The top of one half of a split floor grommet shuts a strip brush and a rubber sheet down onto a base, and takes an 800 N step from a 60 mm heel. Heights are from the tile's top, radii from the hole's axis. The base's deck lies at 3.0, out to radius 68.7. Its eight 2.7 mm holes, at radius 59 every 24° from −84° to 84°, open below into 5.2 mm recesses whose floor is at 1.4. The sheet's 1.4 mm hem lies on the deck out to 62.5, notched beyond 56 at 0°, ±24° and ±72°, with a 2.6 mm hole over each of those eight and an 8.9 mm one round each screw. At each end of the half, a 1.6 mm wall of the base stands on the deck up to 7.4, from radius 49.9 to 68.5, with its far side 1.7 mm from the middle of the split. The brush's channel fills radius 49.9 to 54 from 3.8 to 7.6, and must not be drawn inward. Two 4.2 mm screws with 8.2 mm heads go through at radius 61.5, ±50°. Keep within 12 high and radius 80, leave a 94 mm opening, and allow for 60,000 a year.

I mould it in ABS, face in the cavity, and core it out from below: a 2.4 mm top at height 10 with a 2.2 mm rim at radius 71.5. Spokes 1.4 mm thick, every 12° except at the screws, carry the heel to the deck. Those at the notches land there directly; those at the studs step over the hem. The heel gives 800 / (60 × 23) = 0.58 MPa. Over a 12.9 mm span the top sees 13 MPa, or 18 MPa where the name panel thins it to 2.0 mm, against about 40 at yield.

A ring behind the brush stops 1.2 mm above the deck, so it pinches the hem by 0.2 mm. A 0.9 mm lip round the 97 mm bore keeps the channel from moving inward.

Eight tapered 2.6 mm studs pass through the base, and their ends are melted into heads 4.2 mm across, seated in the recesses. Counterbores of 9.5 by 2 mm seat the screw heads, over posts that reach the deck so that tightening doesn't bend the top.

The part in FreeCAD (millimetres):

```python
"""Cover."""

import FreeCAD as App
import Part
from FreeCAD import Vector
from math import hypot, radians, sqrt, tan

FLANGE_R = 71.5
FLANGE_H = 10
BORE_R = 48.5
WALL = 2.2
DRAFT = 1
END_DRAFT = 0.5  # on the split faces
SEAM = 0.1  # each half stands back from the middle by this
PLAY = 0.2  # between mouldings, a side
TOP_T = 2.4
RIM_DRAFT = 3
RIM_FILLET = 3
BORE_FILLET = 0.8
ROOT_FILLET = 0.7
SCREW_R, SCREW_ANGLE = 61.5, 50
SCREW_D = 4.5  # clearance for a #8 self-drilling screw
CBORE_D, CBORE_H, CBORE_FILLET = 9.5, 2, 0.5  # seats its pan head, 8.2 across
PANEL_X, PANEL_W, PANEL_L, PANEL_CORNER, PANEL_DEPTH = 59, 12, 47, 3, 0.4
LIP_H = 0.9  # hangs round the bore, and keeps the brush from being drawn inward
BOSS_D, TIE_W, POST_D = 12.5, 7, 8.5  # under the counterbores
RIB_T, RIB_FILLET = 1.4, 0.4  # ring behind the brush, and spokes
SPOKE_PITCH = 12
SPOKE_ANGLES = [SPOKE_PITCH * i for i in (-6, -2, 0, 2, 6)]  # the bosses stand in for two more
STUD_ANGLES = [SPOKE_PITCH * i for i in range(-7, 8, 2)]  # each stud has a spoke too
STUD_D, STUD_R = 2.6, 59  # they pass through membrane and base, and are heat-staked
STUD_PROUD, STUD_CHAMFER, HEAD_D, HEAD_H = 4, 0.4, 4.2, 1.2  # before and after staking
FOOT_H = 0.8
SPOT_H = 0.6
END_T = 1.6  # the base's end walls, which close the flange and cap the brush; the ring stops short of them
BACK_R = 54
BACK_LEG = 4.1
HEM_R, HEM_T, PINCH = 62.5, 1.4, 0.2  # hangs on the studs; the cover's ring pinches it to the base
NOTCH_R = 56  # the hem is unbroken up to here
CEILING = FLANGE_H - TOP_T  # in the cover
DECK = FOOT_H + WALL  # top of the base's plate, over the tile
SEAT_R = BACK_R + PLAY
SEAT_X = SEAM + END_T + PLAY
MOUTH_R = BACK_R - BACK_LEG
LIP_R = MOUTH_R - PLAY


def slope(angle):
    return tan(radians(angle))


def around(part, angles):
    """Copies of a part that lies on +x, each turned to face outward."""
    return [part.rotated(Vector(0, 0, 0), Vector(0, 0, 1), angle) for angle in angles]


def screws(part):
    return around(part, (-SCREW_ANGLE, SCREW_ANGLE))


def circles(part, radius, z):
    """The round edges of a part that have this radius and height."""
    return [
        edge for edge in part.Edges
        if isinstance(edge.Curve, Part.Circle)
        and abs(edge.Curve.Radius - radius) < 1e-4
        and abs(edge.Curve.Center.z - z) < 1e-4
    ]


def hang(outline, height):
    """A drafted body under the ceiling; outline draws its section, drawn in by a given inset."""
    return Part.makeLoft(
        [outline(CEILING, 0), outline(CEILING - height, height * slope(DRAFT))], True)


def spoke_outline(z, inset):
    start, end = SEAT_R + RIB_T / 2 + inset, rim_r + RIB_T / 2 - inset
    y = RIB_T / 2 - inset
    return Part.makePolygon([
        Vector(start, -y, z), Vector(end, -y, z), Vector(end, y, z), Vector(start, y, z),
        Vector(start, -y, z),
    ])


def ring_outline(z, inset):
    """Half ring that ends at SEAT_X."""
    x = SEAT_X + inset
    inner, outer = SEAT_R + inset, SEAT_R + RIB_T - inset
    inner_y, outer_y = sqrt(inner**2 - x**2), sqrt(outer**2 - x**2)
    a, b = Vector(x, -outer_y, z), Vector(x, outer_y, z)
    c, d = Vector(x, inner_y, z), Vector(x, -inner_y, z)
    return Part.Wire([
        Part.Arc(a, Vector(outer, 0, z), b).toShape(),
        Part.LineSegment(b, c).toShape(),
        Part.Arc(c, Vector(inner, 0, z), d).toShape(),
        Part.LineSegment(d, a).toShape(),
    ])


def boss_outline(z, inset):
    """Round boss with its tie to the ring."""
    radius, y = BOSS_D / 2 - inset, TIE_W / 2 - inset
    start = SEAT_R + RIB_T / 2 + inset
    neck = SCREW_R - sqrt(radius**2 - y**2)
    a, b = Vector(start, -y, z), Vector(neck, -y, z)
    c, d = Vector(neck, y, z), Vector(start, y, z)
    return Part.Wire([
        Part.LineSegment(a, b).toShape(),
        Part.Arc(b, Vector(SCREW_R + radius, 0, z), c).toShape(),
        Part.LineSegment(c, d).toShape(),
        Part.LineSegment(d, a).toShape(),
    ])


def panel_outline(z, inset):
    """Rectangle with round corners."""
    x, y = PANEL_W / 2 - PANEL_CORNER, PANEL_L / 2 - PANEL_CORNER
    corners = [
        Part.ArcOfCircle(
            Part.Circle(Vector(PANEL_X + dx, dy, z), Vector(0, 0, 1), PANEL_CORNER - inset),
            radians(angle), radians(angle + 90))
        for dx, dy, angle in ((x, y, 0), (-x, y, 90), (-x, -y, 180), (x, -y, 270))
    ]
    edges = []
    for arc, following in zip(corners, corners[1:] + corners[:1]):
        edges.append(arc.toShape())
        edges.append(Part.LineSegment(arc.EndPoint, following.StartPoint).toShape())
    return Part.Wire(edges)


staked = True

rib_h = CEILING - DECK
rim_r = FLANGE_R - WALL
stud_l = CEILING - FOOT_H - SPOT_H + (0 if staked else STUD_PROUD)

# Shell
outer = (FLANGE_R - FLANGE_H * slope(RIM_DRAFT), FLANGE_H)
inner = (BORE_R + (TOP_T + LIP_H) * slope(RIM_DRAFT), FLANGE_H)
corner = (rim_r - CEILING * slope(RIM_DRAFT), CEILING)
section = Part.makePolygon([
    Vector(0, -r, z) for r, z in (
        (rim_r, 0), (FLANGE_R, 0), outer, inner, (BORE_R, CEILING - LIP_H),
        (LIP_R - LIP_H * slope(RIM_DRAFT), CEILING - LIP_H), (LIP_R, CEILING), corner, (rim_r, 0),
    )
])
cover = Part.Face(section).revolve(Vector(0, 0, 0), Vector(0, 0, 1), 180)
for point, fillet in ((outer, RIM_FILLET), (inner, BORE_FILLET), (corner, ROOT_FILLET)):
    cover = cover.makeFillet(fillet, circles(cover, *point))

# The split face falls back on the way down
split = Part.makeBox(
    4 * FLANGE_R, 4 * FLANGE_R, FLANGE_R, Vector(-2 * FLANGE_R, -2 * FLANGE_R, -FLANGE_R))
split.Placement = App.Placement(
    Vector(SEAM, 0, FLANGE_H), App.Rotation(Vector(0, 0, 1), Vector(1, 0, slope(END_DRAFT))))
cover = cover.cut(split)

# Spokes. Those with a stud step over the membrane's hem; the others bear on the base through its notches
for angles, step_r in ((STUD_ANGLES, HEM_R), (SPOKE_ANGLES, NOTCH_R)):
    step = Part.makeCone(step_r + 3 * PLAY, step_r + 2 * PLAY, HEM_T, Vector(0, 0, DECK))
    step = step.rotated(Vector(0, 0, 0), Vector(0, 0, 1), 180)  # keeps its seam line off the spoke
    spoke = hang(spoke_outline, rib_h).cut(step)
    cover = cover.fuse(around(spoke, angles))

# Ring that seats the brush and pinches the hem
cover = cover.fuse(hang(ring_outline, rib_h - HEM_T + PINCH))

# Screw bosses, tied to the ring, and counterbores
cover = cover.fuse(screws(hang(boss_outline, CBORE_H + WALL - TOP_T)))
post = Part.makeCone(
    POST_D / 2 - rib_h * slope(DRAFT), POST_D / 2, rib_h, Vector(SCREW_R, 0, DECK))
cover = cover.fuse(screws(post))
cbore_r = CBORE_D / 2 - CBORE_H * slope(RIM_DRAFT)  # at its floor
cbore = Part.makeCone(cbore_r, CBORE_D / 2, CBORE_H, Vector(SCREW_R, 0, FLANGE_H - CBORE_H))
cbore = cbore.makeFillet(CBORE_FILLET, circles(cbore, cbore_r, FLANGE_H - CBORE_H))
cover = cover.cut(screws(cbore))
post_h = FLANGE_H - CBORE_H - DECK
bore = Part.makeCone(
    SCREW_D / 2 + post_h * slope(DRAFT), SCREW_D / 2, post_h, Vector(SCREW_R, 0, DECK))
cover = cover.cut(screws(bore))

# Name panel
panel = Part.makeLoft([
    panel_outline(FLANGE_H, 0),
    panel_outline(FLANGE_H - PANEL_DEPTH, PANEL_DEPTH * slope(RIM_DRAFT)),
], True, True)
cover = cover.cut(panel)

# Studs, whose ends are melted down to heads under the base
stud_tip_r = STUD_D / 2 - stud_l * slope(DRAFT)
stud = Part.makeCone(stud_tip_r, STUD_D / 2, stud_l, Vector(STUD_R, 0, CEILING - stud_l))
if staked:
    stud = stud.fuse(
        Part.makeCylinder(HEAD_D / 2, HEAD_H, Vector(STUD_R, 0, CEILING - stud_l - HEAD_H)))
else:
    stud = stud.makeChamfer(STUD_CHAMFER, circles(stud, stud_tip_r, CEILING - stud_l))
cover = cover.fuse(around(stud, STUD_ANGLES))


def is_ceiling(face):
    return (
        isinstance(face.Surface, Part.Plane)
        and abs(face.Surface.Axis.z) > 0.999
        and abs(face.CenterOfMass.z - CEILING) < PLAY / 4
    )


def is_root(edge):
    middle = edge.discretize(3)[1]
    return middle.x > 2 * SEAM and MOUTH_R < hypot(middle.x, middle.y) < SCREW_R + BOSS_D / 2 + PLAY


# Round the roots of ribs, bosses and studs
roots = [edge for face in cover.Faces if is_ceiling(face) for edge in face.Edges if is_root(edge)]
cover = cover.makeFillet(RIB_FILLET, roots)

result = cover
Part.show(result)
```
